The piston rod of a 16 mm air cylinder pushes with 141 N and pulls with 106 N over 30 mm. Distances run from its outer end. There, an M4 countersunk screw clamps a coupling and reaches 5.2 mm into the rod. The rod slides in an 8 mm bore and a seal for 8 mm rod. Fully in, the seal starts at 4.6 mm, with its lips 1.3 mm further in; fully out, the gland's inner face is at 47.6 mm.

Behind the gland the rod carries, in order, a soft ring, a magnet carrier and a piston. The ring is 3 mm long and has a recess of 11.2 mm in front and a lip, 9.2 mm in bore and 1.3 mm thick, behind. The carrier is 7.1 mm long with a 5 mm bore; the piston is 7 mm long with an M5 thread. Fully in, the cylinder's end is at 68 mm, and the stroke can overrun by 0.8 mm. Make 3,000 a year.

A long round part with steps at one end is turned from bar. I choose 303 stainless, because it cuts well and a bare rod mustn't rust under its seal. The running surface is ground and polished to 7.96 mm, which leaves 0.04 mm in the gland.

The collar starts at 49 mm, so it stays 1.4 mm from the gland when the rod is out. It is 11 mm across in front and 9 mm behind. The soft ring's lip sits on the smaller step and is trapped when the carrier is clamped against it.

Next comes a 15 mm spigot. Its first 4.5 mm, at 4.96 mm, centres the carrier; then a relief of 3.8 mm leads to the M5 thread. The 106 N pull gives only 9 MPa in that relief. The whole rod is 66.5 mm long and clears the cylinder's end even with the overrun.

Two flats, 7 mm apart, hold the rod while the M4 screw is tightened. They are 4 mm long, so they stop short of the seal; a full overrun takes them about 0.2 mm under its outer edge, but not to its lips.

The part in OpenSCAD (millimetres):

```openscad
// Rod. Its outer end lies at z = 0.

$fn = 96;
eps = 0.01;

PITCH = 0.7;  // M4 coarse thread

// 8 mm rod, less its running clearance
ROD_D = 7.96;
ROD_L = 49;
ROD_CHAMFER = 0.5;
ROD_FLATS = 7;
ROD_FLAT_L = 4;
ROD_THREAD = 7.5;
ROD_DRILL = 10;
ROD_CSK_D = 4.6;
ROD_RELIEF_D = 7.5;
ROD_RELIEF_W = 1.1;

COLLAR_D = 11;
COLLAR_L = 2.5;
COLLAR_STEP_D = 9;
COLLAR_STEP_L = 1.3;

SPIGOT_D = 5;
SPIGOT_SEAT_D = 4.96;
SPIGOT_SEAT_L = 4.5;
SPIGOT_L = 15;
SPIGOT_RELIEF_D = 3.8;
SPIGOT_RELIEF_W = 2;

DRILL_POINT = tan(31) / 2;  // height of a 118 degree point, in diameters

// Tap drill of a coarse thread.
function core_d(d) = d - PITCH;

// A blind tapped hole going up from z = 0, with the tap drill running on
// beyond the thread; mouth is a 90 degree countersink.
module tapped(d, thread, drill, mouth) {
    core = core_d(d);
    rotate_extrude()
        polygon([
            [0, -eps],
            [mouth / 2 + eps, -eps],
            [d / 2, (mouth - d) / 2],
            [d / 2, thread],
            [core / 2, thread],
            [core / 2, drill],
            [0, drill + DRILL_POINT * core]
        ]);
}

shoulder = ROD_L + COLLAR_L;
top = shoulder + SPIGOT_L;

module turned() {
    rotate_extrude()
        polygon([
            [0, 0],
            // rod
            [ROD_D / 2 - ROD_CHAMFER, 0],
            [ROD_D / 2, ROD_CHAMFER],
            [ROD_D / 2, ROD_L - ROD_RELIEF_W],
            [ROD_RELIEF_D / 2, ROD_L - ROD_RELIEF_W],
            [ROD_RELIEF_D / 2, ROD_L],
            // collar
            [COLLAR_D / 2, ROD_L],
            [COLLAR_D / 2, shoulder - COLLAR_STEP_L],
            [COLLAR_STEP_D / 2, shoulder - COLLAR_STEP_L],
            [COLLAR_STEP_D / 2, shoulder],
            // spigot
            [SPIGOT_SEAT_D / 2, shoulder],
            [SPIGOT_SEAT_D / 2, shoulder + SPIGOT_SEAT_L],
            [SPIGOT_RELIEF_D / 2, shoulder + SPIGOT_SEAT_L],
            [SPIGOT_RELIEF_D / 2, shoulder + SPIGOT_SEAT_L + SPIGOT_RELIEF_W],
            [SPIGOT_D / 2, shoulder + SPIGOT_SEAT_L + SPIGOT_RELIEF_W],  // M5
            [SPIGOT_D / 2, top - ROD_CHAMFER],
            [SPIGOT_D / 2 - ROD_CHAMFER, top],
            [0, top]
        ]);
}

difference() {
    turned();
    tapped(4, ROD_THREAD, ROD_DRILL, ROD_CSK_D);
    for (x = [ROD_FLATS, -ROD_FLATS])
        translate([x - ROD_FLATS / 2, -ROD_D / 2, -eps])
            cube([ROD_FLATS, ROD_D, ROD_FLAT_L + eps]);
}
```
